Design the fixed cage round the pump impeller of a pool robot. Water leaves it sideways into a jet head, which the swirl must still turn with about 0.08 N m. Heights are from the pump deck.
- Deck: locating ring 56.9 mm outside, 1 mm high; two pilots for 2.9 mm screws at 33.5 mm radius, square to the travel line.
- Impeller: 42 mm across, top at 18.5; its screw head, 5 mm across, ends at 20.6. It turns anticlockwise from above.
- A guide ring of 75 mm bore stands round the foot.
- Above: a bush, 7.2 mm bore, clamped between heights 23.5 and 27.5 under a cap held by a central 2.9 mm screw. The cap has a 7.3 mm hole, with room for a spigot up to 30.1. The head, bored 11 mm, turns round the bush and rests at 23.5.
- The head's catch tooth, 4 mm wide, lies on the jet's line. Its end is at 32 to 34 mm radius; its underside passes at 24.2 and drops to 18.5. It must stop with the jet along the travel line, either way, and release when flow ends.

Chlorinated water; 30,000 a year.

The cage has to hold the head's bearing over the impeller yet barely touch the swirl. Four slim vanes carry the roof, and they lie along the flow instead of across it. Their tails are cut down so that the catch tooth passes over.

I mould it in ABS. The bore is 57.2 mm at the deck and tapers inward, while the roof is only 55 mm across. Core and cavity can therefore meet round the roof, and no slide is needed.

The roof's underside is at 19.5 mm, 1 mm over the impeller, with a pocket for the screw head. On it stand the shoulder and a 7 mm spigot for the bush, with the cap screw's pilot down the middle.

Two opposite lugs, 23 mm high, stop the tooth. At 35 mm radius, 0.08 N m is only 2.3 N. The lugs sit 5.5 degrees past the travel line. Where the tooth bears, half the tooth and half the lug come to 3.9 mm, or 6.5 degrees, so the jet stops 1 degree short of the line. That turns under 2% of its thrust sideways, which I accept. Their faces lean back 8 degrees to help the tooth slide off.

CAD program (CadQuery, mm):

```python
"""Diffuser. The pump deck lies at z = 174.5, and the travel line along y. The fixed cage round the impeller, with the spigot that the head turns on. Its vanes lie along the swirl, and leave 0.08 N m of it
for the head; the lugs' faces lean back, so that the catch lets go when the flow stops."""

from math import radians, tan
import cadquery as cq

DRAFT = tan(radians(1))
RIB_DRAFT = tan(radians(0.6))
PILOT = {2.2: 1.75, 2.9: 2.3, 3.5: 2.8, 4.2: 3.3}  # cored holes for thread-forming screws
CLEAR = {2.2: 2.5, 2.9: 3.2, 3.5: 3.9, 4: 4.5, 4.2: 4.6}  # their clearance holes
CROWN_TOP = 174.5
HEAD_WALL = 2.5
CAP_Z = 202
SPIGOT_R = 3.5
BUSH_FLANGE_R = 7.5
REBATE_Z = 200.5
DIFFUSER_R, DIFFUSER_BORE_R, DIFFUSER_ROOF_Z, DIFFUSER_SCREW_R = 37.4, 28.6, 194, 33.5
LUG_R, LUG_TOP, LUG_SLOPE, LUG_LEAD = (33.3, 37.1), 197.5, 8, 5.5  # the two stops of the catch; degrees ahead of the jet's line
DIFFUSER_VANE = [(-2, -24), (-1, -30.6), (6, -32, 15), (13, -31.4), (13, -29.6), (4.2, -29, 2), (2.6, -24)]


def outline(points, z=0, grow=0):
    """A wire through counterclockwise corners (x, y) or (x, y, radius), offset outward by grow."""
    spots = [cq.Vector(p[0], p[1], z) for p in points]
    corners = []
    for k, (p, here) in enumerate(zip(points, spots)):
        come, go = (here - spots[k - 1]).normalized(), (spots[(k + 1) % len(spots)] - here).normalized()
        out = (come + go).cross(cq.Vector(0, 0, 1)) * (1 / (1 + come.dot(go)))
        here, bulge = here + out * grow, 1 if come.cross(go).z > 0 else -1
        if len(p) == 2:
            corners.append([here])
            continue
        radius = max(p[2] + bulge * grow, 0.2)
        back = radius * tan(come.getAngle(go) / 2)
        corners.append([here - come * back, here - (out - out.normalized()) * (radius * bulge), here + go * back])
    edges = []
    for corner, following in zip(corners, corners[1:] + corners[:1]):
        edges += [cq.Edge.makeThreePointArc(*corner)] if len(corner) == 3 else []
        edges.append(cq.Edge.makeLine(corner[-1], following[0]))
    return cq.Wire.assembleEdges(edges)


def turn(profile):
    """Revolves a profile of (r, z) corners about Z."""
    return cq.Workplane("XZ").polyline(profile).close().revolve(360, (0, 0, 0), (0, 1, 0))


base, roof, shoulder = CROWN_TOP + 3, DIFFUSER_ROOF_Z + HEAD_WALL, REBATE_Z - HEAD_WALL

vane = cq.Workplane(obj=cq.Solid.makeLoft(
    [outline(DIFFUSER_VANE, base - 1), outline(DIFFUSER_VANE, roof, -RIB_DRAFT * (roof - base + 1))], True))
vane = vane.cut(
    cq.Workplane("XZ")
    .polyline([(3.5, roof + 1), (7, roof - 6), (15, roof - 8), (15, roof + 1)]).close()
    .extrude(40, both=True)
)  # the catch passes over it

face = 1.3 + 7 * tan(radians(LUG_SLOPE))
lug = (
    cq.Workplane("XZ")
    .polyline([(-face - 0.3, base - 1), (-face, LUG_TOP - 7), (-1.3, LUG_TOP), (1.3, LUG_TOP), (6, base - 1)]).close()
    .extrude(DIFFUSER_R)
    .intersect(turn([(LUG_R[0] - 0.2, base - 1), (LUG_R[1], base - 1), (LUG_R[1] - 0.25, LUG_TOP), (LUG_R[0] + 0.05, LUG_TOP)]))
)

diffuser = turn([(0, CROWN_TOP), (DIFFUSER_R, CROWN_TOP), (DIFFUSER_R - DRAFT * (base - CROWN_TOP), base), (0, base)])
for bearing in (58, 122, -58, -122):
    diffuser = diffuser.union(vane.rotate((0, 0, 0), (0, 0, 1), bearing))
for bearing in (LUG_LEAD, LUG_LEAD + 180):
    diffuser = diffuser.union(lug.rotate((0, 0, 0), (0, 0, 1), bearing))

bore_top_r = DIFFUSER_BORE_R - 2 * DRAFT * (DIFFUSER_ROOF_Z - CROWN_TOP)
diffuser = diffuser.cut(turn([(0, CROWN_TOP), (DIFFUSER_BORE_R, CROWN_TOP), (bore_top_r, DIFFUSER_ROOF_Z), (0, DIFFUSER_ROOF_Z)]))
diffuser = diffuser.union(turn([
    (0, roof - 0.6), (3.2, roof - 0.6), (3.3, DIFFUSER_ROOF_Z), (27.6, DIFFUSER_ROOF_Z), (27.5, roof), (BUSH_FLANGE_R + 0.4, roof), (BUSH_FLANGE_R + 0.3, shoulder),
    (SPIGOT_R, shoulder), (SPIGOT_R - 0.07, CAP_Z + 1.9), (SPIGOT_R - 0.5, CAP_Z + 2.3), (0, CAP_Z + 2.3)]))
diffuser = diffuser.cut(
    cq.Workplane("XY", origin=(0, 0, roof - 0.6)).circle(PILOT[2.9] / 2).extrude(CAP_Z + 3 - (roof - 0.6))
)
diffuser = diffuser.cut(
    cq.Workplane("XY", origin=(0, 0, CROWN_TOP))
    .polarArray(DIFFUSER_SCREW_R, 0, 360, 2)
    .circle(CLEAR[2.9] / 2)
    .extrude(base - CROWN_TOP)
)

result = diffuser
```
